Something has to hide the screw in the middle of each propeller, and it should look like polished metal. Four per craft, 400,000 a year.

From the hub's top rim, downward: the hub is 10.5 mm across. Its recess is 8.4 mm wide and 2.2 mm deep, with a groove 0.08 mm deep in the wall, centred at 1.1 mm. Outside a middle 6.2 mm across, the recess goes deeper, to 5.7 mm. A screw head of 2.7 mm reaches up to 1.05 mm below the rim. Two notches in the rim, 2.2 mm wide and 0.5 mm deep, take a small screwdriver.

The cap spins at up to 5,900 rpm and must stay on, yet a buyer who changes a propeller should press it in by thumb and lever it out again without damage. About 20 N feels right. It mustn't unbalance the rotor.

ABS is the usual plastic for chrome plating, so it gives the metal look at moulding cost.

The cap is a body of revolution, which keeps the rotor balanced. A dome 10.4 mm across and 3.9 mm high covers the rim and stays just inside the hub's edge, so nothing catches.

Below it a hollow spigot goes 1.8 mm into the recess. It stands over the deeper ring, 3.9 mm clear of the bottom. Once plated, it is 0.03 mm larger than the recess, which stops rattle. A ring 0.08 mm proud snaps into the groove. The ring is that shallow so the cap goes in and out at about 20 N, still to be tested, and so the moulding can be stripped out of its tool without a slide. The ring is on the outside, so the core must leave the hollow first, to let the spigot give inward.

The spigot leaves room for the plating. At about 0.03 mm thick, that adds 0.06 mm to the diameter: without the room, the spigot would be 0.09 mm larger than the recess, and the ring would have to squeeze through by 0.25 mm instead of 0.19 mm, about a third more. So the spigot and its ring are moulded 0.06 mm smaller across, which puts the bare spigot at 8.37 mm.

The spigot's wall is about 0.95 mm and the dome's about 1 mm. The hollow clears the screw's head and keeps sink marks off the middle of the plated face. Where spigot and dome meet, the plastic is about 1.6 mm thick, so a faint ring may sink in there and show in the chrome; look for it on the first mouldings. The flat under the dome's edge lies over the rim's notches, where a blade can lift it.

CAD program (build123d, mm):

```python
"""Hub cap."""

from build123d import *

WALL = 0.9
HUB_RECESS_D = 8.4
DOME_D, DOME_H, DOME_SPIGOT = 10.4, 3.9, 1.8
DOME_RING = 0.08
DOME_RING_DOWN = 1.1
DOME_PRESS = 0.03  # of the plated spigot in the recess
PLATING = 0.03  # thickness of the chrome plating


def cap_ring(radius, top):
    """The ring on a hub cap's spigot, or its groove in the hub: three corners from below, under that top."""
    return [(radius, top - DOME_RING_DOWN - 0.4), (radius + DOME_RING, top - DOME_RING_DOWN), (radius, top - DOME_RING_DOWN + 0.4)]


foot, spigot = DOME_D / 2, (HUB_RECESS_D + DOME_PRESS) / 2 - PLATING  # the spigot is moulded smaller, and plated to size
with BuildPart() as cap:
    with BuildSketch(Plane.XZ):
        with BuildLine():
            RadiusArc((0, DOME_H), (foot, 0.3), 5.7)
            Polyline((foot, 0.3), (foot, 0), (spigot, 0), *cap_ring(spigot, 0)[::-1], (spigot - 0.15, -DOME_SPIGOT),
                     (spigot - WALL - 0.05, -DOME_SPIGOT), (spigot - WALL - 0.1, 1.5))
            RadiusArc((0, DOME_H - WALL - 0.1), (spigot - WALL - 0.1, 1.5), 4.7)
            Line((0, DOME_H - WALL - 0.1), (0, DOME_H))
        make_face()
    revolve(axis=Axis.Z)

result = cap.part
```
